We need one million of these a year, two per filter. Joined face to face, two identical pieces make the lower sample chamber of a 0.5 ml centrifugal filter.

Each carries a bought membrane, 4.7 × 13.2 × 0.2 mm with 0.6 corner radii. It needs a sealed track 0.7 wide all round, support from behind, and its cut edge kept from the sample. Filtrate leaves through the back.

A clear polystyrene shell is later moulded round the pair and must fuse to it. From the filter's foot, the pair may fill 0.6 to 19.5, inside 8.9 across, or 7.7 above 17.5. A 5.8 bore continues above it. Windows in the shell leave the pair's two backs open from about 1.6 to 17.5.

In a 45° rotor the sample presses with 2.0 MPa on the membrane and 2.3 on the floor. Flow must stop by itself with 15 to 30 µl left, within reach of a pipette tip 1 mm wide. No glue. Water, buffers and 70% ethanol, 4 to 40 °C.

Clear medical polystyrene fuses with the shell and shows the level. Injection moulding, pulled square to the seam, leaves the membrane's bed open for heat sealing. The sealing die then melts a lip, 0.3 wide and 0.15 thick, over the cut edge.

The bed leans 3°, so the finished chamber is only 2.4 wide just above its floor, enough for the tip. Four grooves, 0.5 wide with 0.4 lands between them, drain the membrane and hold it up. Their 6° draft exceeds the lean, so they release.

Four 0.6 holes start 4.9 above the foot, and the pocket below them stops the flow. I estimate 17 µl left on the diagonal, about 23 with a panel outward and about 26 with the seam outward. With the membrane's bed, grooves and holes 0.3 lower, the diagonal would keep only 14, just short: over some 10 mm² of liquid surface, 0.3 makes 3 µl.

Behind the grooves the wall is 1.5. As a strip held at both edges it sees 2.0 × 5.8² / (2 × 1.5²) = 15 MPa; at 1.0 it would see 34.

A rib up one edge and a groove down the other let two copies weld without a void.

The model, in build123d:

```python
"""Panel."""

from math import radians, tan
from build123d import *

EDGE_R, BLEND, DRAFT = 0.3, 0.5, 1
NECK_D, NECK_BORE, SLEEVE_Z = 8.9, 5.8, 17.5
FOOT_T = 0.6  # under the panels
LEAN, SLOT_W, POCKET_Z, DISH_H = 3, 2.2, 1.4, 0.8
PANEL_D, PANEL_TOP, PANEL_WALL = 7.5, 19.5, 1.5  # the wall is what remains behind the grooves
KEY_D, KEY_W, KEY_FLANGE = 7.7, 7, 0.8  # round head with two flats under its flange, which keys into the shell
TONGUE_W, TONGUE_TIP, TONGUE_H, TONGUE_R = 0.4, 0.3, 0.15, 1.5  # the seam's rib as welded, filling its twin's groove
MEMBRANE_W, MEMBRANE_L, MEMBRANE_T, MEMBRANE_R, MEMBRANE_Z = 4.7, 13.2, 0.2, 0.6, 4.2
LIP_W, LIP_T, LIP_BEVEL = 0.3, 0.15, 15  # the sealing die melts a rim of the panel over the membrane's cut edge
GROOVES, GROOVE_PITCH, GROOVE_W, GROOVE_DEPTH, GROOVE_DRAFT = 4, 0.9, 0.5, 0.25, 6
DRAIN_D, SEAL_W = 0.6, 0.7  # drain holes, whose lower edge sets the dead stop, and the heat-sealed track round them
SLOPE = tan(radians(LEAN))
FACE = Plane((SLOT_W / 2, 0, 0), x_dir=(0, 1, 0), z_dir=(1, 0, -SLOPE))  # the panel's inner face; z points outward
SKIN = FACE.offset(LIP_T).shift_origin(FACE.from_local_coords((0, MEMBRANE_Z + MEMBRANE_L / 2, LIP_T)))  # at the membrane's middle
BED = SKIN.offset(MEMBRANE_T)
DRAIN_Z = MEMBRANE_Z + SEAL_W + DRAIN_D / 2
SIDES = [Rot(0, 0, 0), Rot(0, 0, 180)]


def make_chamber():
    """The sample's room between the panels: a round bore flattened to a V, with a dished pocket for the concentrate."""
    r, ledge = NECK_BORE / 2, MEMBRANE_Z + MEMBRANE_L + EDGE_R
    with BuildPart() as chamber:
        with BuildSketch(Plane.XZ) as section:
            with BuildLine():
                TangentArc((0, POCKET_Z), (r, POCKET_Z + DISH_H), tangent=(1, 0))
                Polyline((r, POCKET_Z + DISH_H), (r, PANEL_TOP), (0, PANEL_TOP), (0, POCKET_Z))
            make_face()
            fillet(section.vertices().sort_by_distance((r, POCKET_Z + DISH_H))[0], DISH_H)
        revolve()
        with BuildSketch(Plane.XZ):
            Polygon((SLOT_W / 2, 0), (PANEL_D / 2, 0), (PANEL_D / 2, PANEL_TOP), (SLOT_W / 2 + ledge * SLOPE, ledge), align=None)
            mirror(about=Plane.YZ)
        extrude(amount=NECK_BORE, both=True, mode=Mode.SUBTRACT)
        flats = chamber.faces().filter_by(GeomType.PLANE).sort_by(SortBy.AREA)[-2:]
        fillet(flats.edges().filter_by(GeomType.LINE, reverse=True), BLEND)
    return chamber.part


def make_cartridge():
    """The outside of the two paired panels: oval, so that their backs fill the shell's windows, and round where it closes above them."""
    with BuildPart() as cartridge:
        with BuildSketch(Plane.XY.offset(FOOT_T)):
            Ellipse(NECK_D / 2, PANEL_D / 2)
        extrude(amount=SLEEVE_Z - FOOT_T)
        fillet(cartridge.edges().group_by(Axis.Z)[0], DISH_H)
        for side in SIDES:
            split(bisect_by=Plane(side * BED.offset(GROOVE_DEPTH + PANEL_WALL).location), keep=Keep.BOTTOM)
        with BuildSketch(Plane.XY.offset(SLEEVE_Z)):
            Circle(KEY_D / 2)
            Rectangle(KEY_W, NECK_D, mode=Mode.INTERSECT)
        extrude(amount=PANEL_TOP - SLEEVE_Z)
        with BuildSketch(Plane.XY.offset(PANEL_TOP)):
            Circle(KEY_D / 2)
        extrude(amount=-KEY_FLANGE)
    return cartridge.part


def make_tongue(root, tip, height):
    """A rib along the middle of the seam, from under the pocket up one edge."""
    y, z = (PANEL_D + NECK_BORE) / 4, (FOOT_T + POCKET_Z) / 2
    with BuildPart() as tongue:
        with BuildLine():
            FilletPolyline((0, 0, z), (0, y, z), (0, y, PANEL_TOP), radius=TONGUE_R)
        with BuildSketch(Plane.XZ):
            Polygon((0, z - root / 2), (0, z + root / 2), (-height, z + tip / 2), (-height, z - tip / 2), align=None)
        sweep()
    return tongue.part


def make_membrane():
    with BuildPart() as membrane:
        with BuildSketch():
            RectangleRounded(MEMBRANE_W, MEMBRANE_L, MEMBRANE_R)
        extrude(amount=MEMBRANE_T)
    return membrane.part


with BuildPart() as panel:
    add(make_cartridge())
    add(make_chamber(), mode=Mode.SUBTRACT)
    split(bisect_by=Plane.YZ)
    # Bed for the membrane, under the lip that embeds its edge
    with Locations(SKIN):
        add(make_membrane(), mode=Mode.SUBTRACT)
    with BuildSketch(SKIN):
        RectangleRounded(MEMBRANE_W - 2 * LIP_W, MEMBRANE_L - 2 * LIP_W, MEMBRANE_R - LIP_W)
    extrude(amount=-SLOT_W / 2, taper=-LIP_BEVEL, mode=Mode.SUBTRACT)
    # Grooves and drain holes
    with BuildSketch(BED):
        with GridLocations(GROOVE_PITCH, 0, GROOVES, 1):
            SlotOverall(MEMBRANE_L - 2 * SEAL_W - DRAIN_D / 2, GROOVE_W, rotation=90)
    extrude(amount=GROOVE_DEPTH, taper=GROOVE_DRAFT, mode=Mode.SUBTRACT)
    with BuildSketch(Plane.YZ.offset(SLOT_W / 2 + DRAIN_Z * SLOPE + LIP_T)):
        with Locations((0, DRAIN_Z)), GridLocations(GROOVE_PITCH, 0, GROOVES, 1):
            Circle(DRAIN_D / 2)
    extrude(amount=2 * PANEL_WALL, taper=DRAFT, mode=Mode.SUBTRACT)
    # Seam: a rib down one edge and a groove down the other, so that two copies weld with no void between them
    tongue = make_tongue(TONGUE_W, TONGUE_TIP, TONGUE_H)
    add(tongue)
    add(SIDES[1] * tongue, mode=Mode.SUBTRACT)

result = panel.part
```
